The holding arm's column needs a piece to stand on, between it and the base plate. Call the plate's top face zero.

The plate has a 20 mm hole on the column's axis. From that hole a 10 mm wide cable slot runs to the rear, milled from below, with only 1.7 mm of plate left above it. M5 × 25 screws come up through the plate on a 33 mm circle, four of them, with their heads seated at −7 mm. The column is 42 mm outside, and its end has four M5 threads, 8 mm deep, on the same circle. A 4 mm cable, a 4 mm air hose and a 1.6 mm oil line pass up the middle.

With the arm stretched out, 100 N at 0.83 m tries to tip the column: 83 N m. The bench is wiped down daily. We build ten a year.

The plate is thin over its cable slot, so the foot has to spread the column's load past it. A 72 mm disc does that; the column alone covers 42.

It is turned from 6061. A 19.9 mm spigot, 2 mm long, centres it in the plate. On top, a recess of 42.1 mm, 2 mm deep, centres the column. The column's end then stands 12 mm above the plate, and the screws reach 25 − 7 − 12 = 6 mm into its threads.

The four 5.5 mm holes only pass the screws, which clamp plate, foot and column together. Tipping about the column's edge loads the farthest screw with up to about 1,350 N, well within an M5.

The 16 mm bore passes all three lines side by side. The top edge is bevelled by 2 mm, for wiping.

The part in FreeCAD (millimetres):

```python
"""Foot."""

import math
import FreeCAD as App
import Part
from FreeCAD import Vector

CLEAR = {2: 2.4, 3: 3.4, 4: 4.5, 5: 5.5}
ARM_D = 42
FOOT_D, FOOT_H, FOOT_RECESS, FOOT_SPIGOT, FOOT_BORE = 72, 14, 2, 20, 16
COLUMN_PCD = 33
FOOT_OUTSIDE = [(FOOT_SPIGOT - 1, -2), (FOOT_SPIGOT - 0.1, -1.5), (FOOT_SPIGOT - 0.1, 0), (FOOT_D - 1, 0), (FOOT_D, 0.5), (FOOT_D, FOOT_H - 2), (FOOT_D - 4, FOOT_H)]
FOOT_INSIDE = [(FOOT_BORE, -2), (FOOT_BORE, FOOT_H - FOOT_RECESS), (ARM_D + 0.1, FOOT_H - FOOT_RECESS), (ARM_D + 0.1, FOOT_H - 0.3), (ARM_D + 0.7, FOOT_H)]


def both(width):
    return -width / 2, width / 2


def grid(a, b):
    return [(u, v) for u in both(a) for v in both(b)]


def section(outside, inside):
    """Half the section of a turned piece, on the XZ plane."""
    ring = outside + list(reversed(inside)) + [outside[0]]
    return Part.Face(Part.makePolygon([Vector(d / 2, 0, z) for d, z in ring]))


COLUMN_SCREWS = grid(COLUMN_PCD / math.sqrt(2), COLUMN_PCD / math.sqrt(2))

foot = section(FOOT_OUTSIDE, FOOT_INSIDE).revolve(Vector(0, 0, 0), Vector(0, 0, 1), 360)
for x, y in COLUMN_SCREWS:
    foot = foot.cut(Part.makeCylinder(CLEAR[5] / 2, FOOT_H + 2, Vector(x, y, -1)))

result = foot
Part.show(result)
```
